In the pod at the end of a drone's arm a servo tilts the motor below it. One small piece is to hold the servo down, secure the motor's wires and carry their connector.
- Origin: on the servo's flat top, midway between two M2.5 threads at y ±11. The threads' seats lie 0.5 mm below the servo's top.
- Wires: three, 2 mm thick and 2.5 mm apart, run along x over the servo. They flex with every tilt, and none of that may reach the connector.
- Connector half: 13.4 wide, 5.2 high, 9 long, from x -3 to 6, underside at z 6.4. Each side has a groove 2 mm long and 0.8 deep, centred at x 3.75.
- The pod's hood leaves 16 mm above the servo.
- It is plugged and unplugged by hand.
- Two per drone, 200 a year.

Three jobs stack up at one spot, so one sintered PA12 piece does them all.

The base is a strap 8 x 28.4 mm and 3 mm thick. Because its screw seats lie 0.5 mm below the servo's top, tightening presses it on the servo and not on the pod.

A groove in the underside, 7.6 mm wide and 1.8 mm deep, takes the three wires. They are 2 mm thick, so the same screws squeeze them by 0.2 mm, and movement from the tilting motor ends there.

Above the strap stands a cradle for the connector, open at the top so that the connector drops in and is glued. Its pocket has 0.2 mm a side, and two small ribs stand in the connector's grooves. Plugging forces go into these ribs and not into the glue alone. The top ends at 11.6 mm, clear of the hood.

The part in build123d (millimetres):

```python
"""Servo clamp."""

from functools import cache
from build123d import *

sides = (-1, 1)  # left, right
X, Y, Z = Vector(1, 0, 0), Vector(0, 1, 0), Vector(0, 0, 1)
CUT = Mode.SUBTRACT
clear = {2: 2.4, 2.5: 2.9, 3: 3.4, 4: 4.5}  # clearance holes
slip, run = 0.2, 0.3  # a side, in printed pieces: where something is fixed in them, and where it moves
grip_groove = (2, 0.8)
tilt_z = 236
lead_d = 2
lead_pitch = 2.5
servo_size = (30, 15, 35)
servo_below = 7.5
servo_top = tilt_z - servo_below + servo_size[2]
clamp_x = -195
clamp_y = 11
clamp_t = 3
pod_plug, pod_face_x, pod_plug_z = (13.4, 5.2, 9), -198, 272.5  # MR30. It is plugged above the pod's rim, and the hood shuts only if it is home


def block(x0, x1, y0, y1, z0, z1, mode=Mode.ADD):
    with Locations(((x0 + x1) / 2, (y0 + y1) / 2, (z0 + z1) / 2)):
        Box(abs(x1 - x0), abs(y1 - y0), abs(z1 - z0), mode=mode)


def prism(sketch, axis, a, b, mode=Mode.ADD):
    """A sketch in (y, z), (x, z) or (x, y), drawn out from a to b along the third axis."""
    a, b = sorted((a, b))
    plane, way = {"x": (Plane.YZ.offset(a), X), "y": (Plane.XZ.offset(-a), Y), "z": (Plane.XY.offset(a), Z)}[axis]
    extrude(plane * sketch, b - a, dir=way, mode=mode)


def outline(points, r=0):
    """A polygon with its corners rounded by r, or by a point's own third number."""
    flat = [p[:2] for p in points]
    if sum(a[0] * b[1] - a[1] * b[0] for a, b in zip(flat, flat[1:] + flat[:1])) < 0:
        flat.reverse()
    with BuildSketch(mode=Mode.PRIVATE) as s:
        Polygon(*flat, align=None)
        for p in points:
            if radius := (p[2] if len(p) > 2 else r):
                fillet(s.vertices().sort_by_distance((p[0], p[1], 0))[0], radius)
    return s.sketch


def panel(x0, x1, y0, y1, r=0):
    return outline([(x0, y0), (x1, y0), (x1, y1), (x0, y1)], r)


def socket_plan(width, length, grow=0):
    """A lead's socket from above, with its grip grooves. Its face is at x 0."""
    with BuildSketch(mode=Mode.PRIVATE) as s:
        add(panel(-length - grow, grow, -width / 2 - grow, width / 2 + grow))
        with Locations([(-0.75 * length, k * width / 2) for k in sides]):
            Rectangle(grip_groove[0] - 2 * grow, 2 * (grip_groove[1] - grow), mode=CUT)
    return s.sketch


@cache
def make_servo_clamp():
    """Holds the servo down, grips the motor's leads on it, and carries their socket."""
    (width, height, length), face, floor = pod_plug, pod_face_x - clamp_x, pod_plug_z - pod_plug[1] / 2 - servo_top
    half, grip = width / 2 + slip + 1.3, lead_pitch + lead_d / 2 + run
    with BuildPart() as clamp:
        with BuildSketch():
            RectangleRounded(8, 2 * clamp_y + 6.4, 3)
            with Locations([(0, s * clamp_y) for s in sides]):
                Circle(clear[2.5] / 2, mode=CUT)
        extrude(amount=clamp_t)
        block(face + 0.5, face + length, -half, half, clamp_t, floor + height)
        prism(Pos(face, 0) * Rot(0, 0, 180) * socket_plan(width, length, slip), "z", floor, floor + height, CUT)
        block(-4, 4, -grip, grip, 0, lead_d - 0.2, CUT)
    return clamp.part


result = make_servo_clamp()
```
